Under each foot of a walking toy sits a sole that houses two wheels and the pawls that let them roll one way only. With the origin on the floor under the ankle (x rearward, z up, mm), the wheels are 16 across and 36 wide overall, on 2 mm axles 40 long at (-53, 8) and (17, 8). A pawl 4 wide hangs on a like axle 10.5 behind and 7.5 above each wheel's, with a tail that ends 4.4 behind its own axle and is 1.6 high there; it lifts about 6 degrees in use and must not flip over when the toy is held upside down. The foot shell above meets the sole at z 7, has ribs that end just above each axle 18.4 to 19.8 from the centre line, and has screw bosses, 5.3 across below the joint and reaching down to z 6, for 2.6 x 8 tapping screws at x -66 and 35.5 on the centre line and at x -30, 22 to each side. Plan for 120,000 a year on hard indoor floors.

Assembly decides this part: wheels and pawls should simply drop in from above. Each axle lies in open-topped notches in a pair of ribs, and the foot's ribs close them. The notches are blind 20.2 mm from the centre, so the axles cannot slide out. The wheels' thrust goes up into the foot. The sole locates the axles and takes the push along the floor: when a pawl grips, the wheel's axle bears forward on its notches and the pawl's axle rearward.

It is a shallow ABS tray, 5.8 mm deep, whose underside clears the floor by 1.2 mm, so only the tyres touch. The wheel openings are 13.6 by 36.4 mm. At the floor's inner face the wheel is 12.5 mm across, which leaves about 0.5 mm at each end.

Two thin ribs keep each pawl over its ratchet. A third stands behind it and stops its tail at 20 degrees of lift, so gravity always brings the pawl back. The screws enter wells from below, and the foot's bosses seat in the same wells to locate the two parts.

The part in CadQuery (millimetres):

```python
"""Sole. Drawn upside down: z = 0 is the joint with the foot, 7 above the floor, and z runs downward. The axles lie in blind notches, which the foot's ribs close."""

import math
import cadquery as cq

WALL = 1.8
RIB, RIB_DRAFT = 1.2, 0.7
PLAY = 0.2  # between mouldings that run or slip together
SCREW_HOLE = 2.9
BOSS_D, WELL_D, WELL_OUTSIDE = 5.5, 5.6, 8.2
BOSS_ENTRY, WELL_FLOOR = 1, 1.6  # each boss enters its well, which locates the halves
SEAT = BOSS_ENTRY + WELL_FLOOR
FAR = 90  # beyond any moulding
SHAFT_D = 2
BORE_PLAY = 0.15
AXLE_L = 40
SOLE_TOP, SOLE_H = 7, 5.8
SOLE_LEVELS = [(-3, -75.7, 43.7, 32.7, 3.7), (0, -75.5, 43.5, 32.5, 3.7), (3.5, -74.7, 42.7, 31.7, 3.7), (SOLE_H, -72.5, 40.5, 29.5, 3.7)]
WHEEL_D = 16
WHEEL_X = (-53, 17)
WHEEL_HALF = 18
PAWL_AT = (10.5, 7.5)
PAWL_W = 4
PAWL_TAIL, PAWL_LIFT = (4.4, 0.8), 20  # its tail meets a rib, so it cannot fall over when the toy is upside down
AXLE_RIB = (18.4, 21.4)
SOLE_SCREWS = [(-66, 0), (35.5, 0), (-30, -22), (-30, 22)]


def sin(degrees):
    return math.sin(math.radians(degrees))


def cos(degrees):
    return math.cos(math.radians(degrees))


def tan(degrees):
    return math.tan(math.radians(degrees))


def bspline(poles):
    """The cubic B-spline of 17 poles with even knots, drawn through its points at the knots."""
    points = [poles[0]]
    for k in range(1, 14):
        a, c = 1 / 4 if k == 1 else 1 / 6, 1 / 4 if k == 13 else 1 / 6
        points.append(poles[k] * a + poles[k + 1] * (1 - a - c) + poles[k + 2] * c)
    points.append(poles[-1])
    tangents = [(poles[1] - poles[0]) * 3, (poles[-1] - poles[-2]) * 3]
    return cq.Edge.makeSpline(points, tangents=tangents, parameters=[float(k) for k in range(15)], scale=False)


def section(z, x0, x1, high, fullness):
    """An oval at z, from x0 to x1 and high to either side. Fullness 2 is an ellipse, 6 nearly square."""
    mid, half, power, poles = (x0 + x1) / 2, (x1 - x0) / 2, 2 / fullness, []
    for k in range(17):
        angle = k * 180 / 16
        across = 0 if k == 8 else math.copysign(1 if k in (1, 15) else abs(cos(angle)) ** power, 8 - k)
        y = 0 if k in (0, 16) else high * (1 if k in (7, 9) and power < 1 else sin(angle) ** power)
        poles.append((mid + across * half, y))
    return cq.Wire.assembleEdges([
        bspline([cq.Vector(x, -y, z) for x, y in poles]),
        bspline([cq.Vector(x, y, z) for x, y in poles[::-1]]),
    ])


def even(rows, count):
    """Rows at even steps, on curves that pass through the given ones and never overshoot them."""
    steps = [math.hypot(b[0] - a[0], max(abs(v - u) for u, v in zip(a[1:4], b[1:4]))) for a, b in zip(rows, rows[1:])]
    rates = [[(v - u) / h for u, v in zip(a, b)] for a, b, h in zip(rows, rows[1:], steps)]
    slopes = [rates[0], *([2 * p * q / (p + q) if p * q > 0 else 0 for p, q in zip(a, b)] for a, b in zip(rates, rates[1:])), rates[-1]]
    starts, out = [0], []
    for h in steps:
        starts.append(starts[-1] + h)
    for i in range(count):
        s = i * starts[-1] / (count - 1)
        k = max(j for j in range(len(steps)) if starts[j] <= s)
        t, h = (s - starts[k]) / steps[k], steps[k]
        out.append([(1 + 2 * t) * (1 - t) ** 2 * a + t * (1 - t) ** 2 * h * p + t * t * (3 - 2 * t) * b + t * t * (t - 1) * h * q
                    for a, b, p, q in zip(rows[k], rows[k + 1], slopes[k], slopes[k + 1])])
    return out


def shrunk(rows, inset):
    """The rows of the surface that lies inset under the given one."""
    fine, first, last, out = even(rows, 300), rows[0][0], rows[-1][0], []
    for row in fine[::4] + fine[-1:]:
        z = first + inset + (row[0] - first) * (last - first - 2 * inset) / (last - first)
        near = [(r, math.sqrt(max(inset ** 2 - (r[0] - z) ** 2, 0))) for r in fine if abs(r[0] - z) <= inset + 1e-6]
        x0, x1, high = (s * min(s * r[i] - reach for r, reach in near) for i, s in ((1, -1), (2, 1), (3, 1)))
        out.append([z, x0, x1, high, row[4]])
    return out


def mound(levels, inset=0, count=16):
    """A whole body along Z through levels (z, x0, x1, half width, fullness)."""
    levels = even(shrunk(levels, inset) if inset else levels, count)
    return cq.Workplane(obj=cq.Solid.makeLoft([section(*level) for level in levels]))


def block(x0, x1, y0, y1, z0, z1):
    return cq.Workplane("XY", origin=(x0, y0, z0)).box(x1 - x0, y1 - y0, z1 - z0, centered=False)


def rib(x0, x1, y0, y1, z0, z1):
    """A rib of that size at its free end z0, thickening toward its root."""
    high = z1 - z0
    grow = 2 * high * tan(RIB_DRAFT)
    return (
        cq.Workplane("YX", origin=((x0 + x1) / 2, (y0 + y1) / 2, z1))
        .rect(abs(y1 - y0) + grow, abs(x1 - x0) + grow)
        .extrude(high, taper=RIB_DRAFT)
    )


def well_wall(at, z=-3):
    high = FAR - z
    return cq.Solid.makeCone(WELL_OUTSIDE / 2, WELL_OUTSIDE / 2 + high * tan(RIB_DRAFT), high, cq.Vector(*at, z), cq.Vector(0, 0, 1))


def well(at):
    """A screw's well, its clearance hole, and under them the seat of the other half's boss."""
    seat, hole, wide = BOSS_D / 2 + 0.05, SCREW_HOLE / 2, WELL_D / 2
    return (
        cq.Workplane("XZ")
        .polyline([(0, -1), (seat, -1), (seat, BOSS_ENTRY), (hole, BOSS_ENTRY), (hole, SEAT), (wide, SEAT),
                   (wide + FAR * tan(RIB_DRAFT), FAR), (0, FAR)])
        .close()
        .revolve(360, (0, 0), (0, 1))
        .translate((*at, 0))
    )


def axle_places():
    """(x, z) of each wheel's axle and of its pawl's."""
    return [(x + dx, WHEEL_D / 2 + dz) for x in WHEEL_X for dx, dz in ((0, 0), PAWL_AT)]


floor, r = SOLE_H - WALL / 2, (SHAFT_D + BORE_PLAY) / 2

hollow = mound(SOLE_LEVELS, WALL, 8)
for at in SOLE_SCREWS:
    hollow = hollow.cut(well_wall(at))
sole = mound(SOLE_LEVELS, 0, 8).cut(hollow)
sole = sole.cut(block(-4 * FAR, 4 * FAR, -5 * FAR, 5 * FAR, -FAR, 0))

for x, z in axle_places():
    axis, top = SOLE_TOP - z, SOLE_TOP - z - SHAFT_D / 2 - BORE_PLAY
    for side in (1, -1):
        sole = sole.union(rib(x - 2.5, x + 2.5, side * AXLE_RIB[0], side * AXLE_RIB[1], top, floor))
    half = AXLE_L / 2 + PLAY
    notch = (
        cq.Workplane("XZ", origin=(x, half, axis))
        .moveTo(-r, top - 1 - axis)
        .lineTo(-r, 0)
        .threePointArc((0, r), (r, 0))
        .lineTo(r, top - 1 - axis)
        .close()
        .extrude(2 * half)
    )
    sole = sole.cut(notch)

for x in WHEEL_X:
    sole = sole.cut(block(x - 6.8, x + 6.8, -WHEEL_HALF - PLAY, WHEEL_HALF + PLAY, SOLE_H - WALL - 0.1, SOLE_H + 1))
    pivot, under = x + PAWL_AT[0], SOLE_TOP - WHEEL_D / 2 - PAWL_AT[1] + r + 0.1
    for side in (1, -1):
        sole = sole.union(rib(pivot - 1.5, pivot + 1.5, side * (PAWL_W / 2 + 0.3), side * (PAWL_W / 2 + 0.3 + RIB), under, floor))
    stop = SOLE_TOP - WHEEL_D / 2 - PAWL_AT[1] + PAWL_TAIL[0] * sin(PAWL_LIFT) + PAWL_TAIL[1] * cos(PAWL_LIFT)
    sole = sole.union(rib(pivot + 3, pivot + 3 + 1.4, -PAWL_W / 2, PAWL_W / 2, stop, floor))

for at in SOLE_SCREWS:
    sole = sole.cut(well(at))

result = sole
```
